The sheet cover round a robot's column needs a removable panel at its outer end, where mains and air come in. It guards, but need not seal. Datum: the cover's middle line and the deck it stands on.

The cover is 320 mm wide outside, and its lid's underside is 948 mm up. Its flanges hold six M5 nuts, 143 mm either side of the middle at heights of 125, 475 and 825. The panel carries a mains inlet at 100 mm to one side, height 245: body 42 mm, flange fixed by M4 screws on a 48 mm square. On the other side, at 100 mm and height 135, hangs a 0.45 kg air regulator with a 22 mm threaded neck. The inlet must be replaceable from outside, and people pull plugs here daily. As the inlet brings in 230 V, the panel is earthed: a lead from the column ends on an M6 weld stud on its inner face, 60 mm from the middle on the inlet's side, at height 315. One per robot, 100 robots a year.

Flat 2 mm DC01 is enough: six screws hold the edges against the flanges, and the inlet and regulator sit low down, close to the sides. No bends are needed, so it is a single laser cut, to which the earth stud is welded. The stud is a bought piece and not in the program below, but the panel must not go into use without it and its lead: a loose mains wire could make the bare panel live. Paint is kept off the stud.

I size it 316 x 946 mm. That sets it 2 mm inside the cover at each side, 1.5 mm above the deck and 0.5 mm under the lid, so it goes on without catching. The 6.5 mm holes let the M5 screws find nuts in a welded cover that is never quite true.

The inlet gets a 44 mm opening and four 5.4 mm holes for self-clinching M4 nuts, so it can be changed from outside. The regulator's neck takes a 22.3 mm hole, with its nut behind the panel. This panel is handled whenever the column is opened, so its outline is broken by 0.4 mm on both faces.

CAD program (build123d, mm):

```python
"""Column back. x runs from the cover's middle line toward the inlet, y is the height above the floor, with the deck at DECK_Z, and z runs inward from the outer face."""

from collections import namedtuple
from build123d import *

DECK_Z = 175
MAINS_PORT = (100, 420)
REGULATOR = (-100, 310)
SHEET = 2
BODY_W, BODY_H = 320, 950
COVER_SCREW_Z = (125, 475, 825)  # above the deck
BUTTON_HOLE = 22.3
EDGE_BREAK = 0.4  # on the cut edges of plate, sheet and tube that a hand meets
PITCH = {3: 0.5, 4: 0.7, 5: 0.8, 6: 1, 8: 1.25, 10: 1.5, 12: 1.75, 20: 2.5}
CLEAR = {3: 3.4, 4: 4.5, 5: 5.5, 6: 6.6, 8: 9, 12: 13.5}
HEAD = {3: 5.5, 4: 7, 5: 8.5, 6: 10, 8: 13, 12: 18}
FLIP = Rot(180, 0, 0)
Holes = namedtuple("Holes", "kind size depth places sink pitch", defaults=(0, None))


def on_grid(xs, ys, z=0, below=False):
    return [Pos(x, y, z) * (FLIP if below else Location()) for x in xs for y in ys]


def both(size):
    return -size, size


def core_size(holes):
    return round(holes.size - (holes.pitch or PITCH[holes.size]) + 0.01, 1)


def corners(profile):
    """Rows of (diameter, z) or (diameter, z, chamfer) as (radius, z) points."""
    points = [Vector(row[0] / 2, row[1]) for row in profile]
    out = []
    for k, (row, p) in enumerate(zip(profile, points)):
        beside = (points[k - 1], points[(k + 1) % len(points)])
        out += [p + (q - p).normalized() * row[2] for q in beside] if len(row) > 2 else [p]
    return [(p.X, p.Y) for p in out]


def section_of(profile):
    """Half the section of a round piece, in the XZ plane."""
    return Face(Wire.make_polygon([(r, 0, z) for r, z in corners(profile)]))


def hole_profile(h):
    if h.kind == "tap":
        end = h.depth + 3 * PITCH[h.size]
        return [(0, 0.5), (h.size, 0.5), (h.size, -h.depth), (core_size(h), -h.depth), (core_size(h), -end), (0, -end - 0.3 * core_size(h))]
    if h.kind == "dowel":
        return [(0, 0.5), (h.size, 0.5), (h.size, -h.depth), (h.size - 0.25, -h.depth), (h.size - 0.25, -h.depth - 0.5), (0, -h.depth - 0.5 - 0.3 * h.size)]
    if h.kind == "pin":
        return [(0, 0.5), (h.size, 0.5), (h.size, -h.depth), (h.size - 0.25, -h.depth), (0, -h.depth - 0.3 * (h.size - 0.25))]
    if h.kind == "sunk":
        mouth = 2.24 * h.size + 2 * h.sink
        return [(0, 1), (mouth + 2, 1), (CLEAR[h.size], (CLEAR[h.size] - mouth) / 2), (CLEAR[h.size], -h.depth), (0, -h.depth)]
    if h.kind == "bored":
        return [(0, 0), (HEAD[h.size] + 1, 0), (HEAD[h.size] + 1, -h.sink), (CLEAR[h.size], -h.sink), (CLEAR[h.size], -h.depth), (0, -h.depth)]
    return [(0, 0.5), (h.size, 0.5), (h.size, -h.depth), (0, -h.depth)]


def drill(*patterns):
    """Cuts each pattern of holes from the piece that is being built."""
    for h in patterns:
        with Locations(*h.places):
            add(Solid.revolve(section_of(hole_profile(h)), 360, Axis.Z), mode=Mode.SUBTRACT)


def rims(plate):
    """The outlines of a plate's two faces."""
    return [e for face in plate.faces().filter_by(Plane.XY) for e in face.outer_wire().edges()]


COVER_SCREW_IN = 17  # from the side's outer face
CLINCH = {4: (5.4, 7.9), 5: (6.4, 8.7)}  # hole and body of a self-clinching nut
COVER_SCREWS = (both(BODY_W / 2 - COVER_SCREW_IN), [DECK_Z + z for z in COVER_SCREW_Z])
INLET_SCREWS = ([MAINS_PORT[0] + d for d in both(24)], [MAINS_PORT[1] + d for d in both(24)])
INLET_HOLES = Holes("drill", CLINCH[4][0], SHEET, on_grid(*INLET_SCREWS, 0, below=True))

with BuildPart() as back:
    with BuildSketch():
        with Locations((0, DECK_Z + (BODY_H - SHEET) / 2 + 0.5)):
            RectangleRounded(BODY_W - 4, BODY_H - SHEET - 2, 2)
        with Locations(*on_grid(*COVER_SCREWS)):
            Circle(3.25, mode=Mode.SUBTRACT)
        with Locations(MAINS_PORT):
            Circle(22, mode=Mode.SUBTRACT)
        with Locations(REGULATOR):
            Circle(BUTTON_HOLE / 2, mode=Mode.SUBTRACT)
    extrude(amount=SHEET)
    chamfer(rims(back), EDGE_BREAK)
    drill(INLET_HOLES)

result = back.part
```
